In each digit of a robot hand a bronze bar bends the last segment, and this pin is the pivot between them. The segment is moulded in glass-filled nylon. Its tongue is 6.7 mm wide, with a slot of about 4 mm in the middle and a Ø2.0 hole through both cheeks. The bar, 2.5 mm thick with an eye reamed to Ø2.03, turns on the pin inside the slot. The fork round the tongue is 7.9 mm wide inside, and the pin must not work its way out into it. The bar pushes with up to 100 N and turns back and forth at every grip. The joint is greased and used indoors. With five in a hand, 5,000 are needed a year.

A plain dowel would depend on a tight hole in nylon, which relaxes with time. This pin therefore has a knurl, Ø2.02 over 1.5 mm at one end, that bites into one cheek and keeps it from turning or creeping out. The rest is plain Ø2, so it slides through the other cheek and the bar's eye with no damage.

The bar loads it in the middle of the slot. With 50 N on each side and an arm of about 2.1 mm, the bending moment is 105 N·mm, or some 130 MPa in a Ø2 pin. That is low for hardened 420 steel, which I choose because the bar wears on it. It is turned and knurled in one chucking, then hardened and ground.

At 7 mm it stands 0.15 mm out of each side of the tongue and stays 0.45 mm clear of the fork. Both ends have a 0.2 mm chamfer to lead it in.

The part in build123d (millimetres):

```python
"""Tip pin."""

from build123d import *

PIN = 2
LEAD_IN = 0.2
TIP_PIN, KNURL, KNURL_LONG = 7, 2.02, 1.5                           # the knurl holds it in the nylon; drawn plain at its mean
UP = (Align.CENTER, Align.CENTER, Align.MIN)

with BuildPart() as tip_pin:
    Cylinder(PIN / 2, TIP_PIN)
    with Locations((0, 0, -TIP_PIN / 2)):
        Cylinder(KNURL / 2, KNURL_LONG, align=UP)
    ends = tip_pin.edges().filter_by(GeomType.CIRCLE).sort_by(Axis.Z)
    chamfer([ends[0], ends[-1]], LEAD_IN)

result = tip_pin.part
```
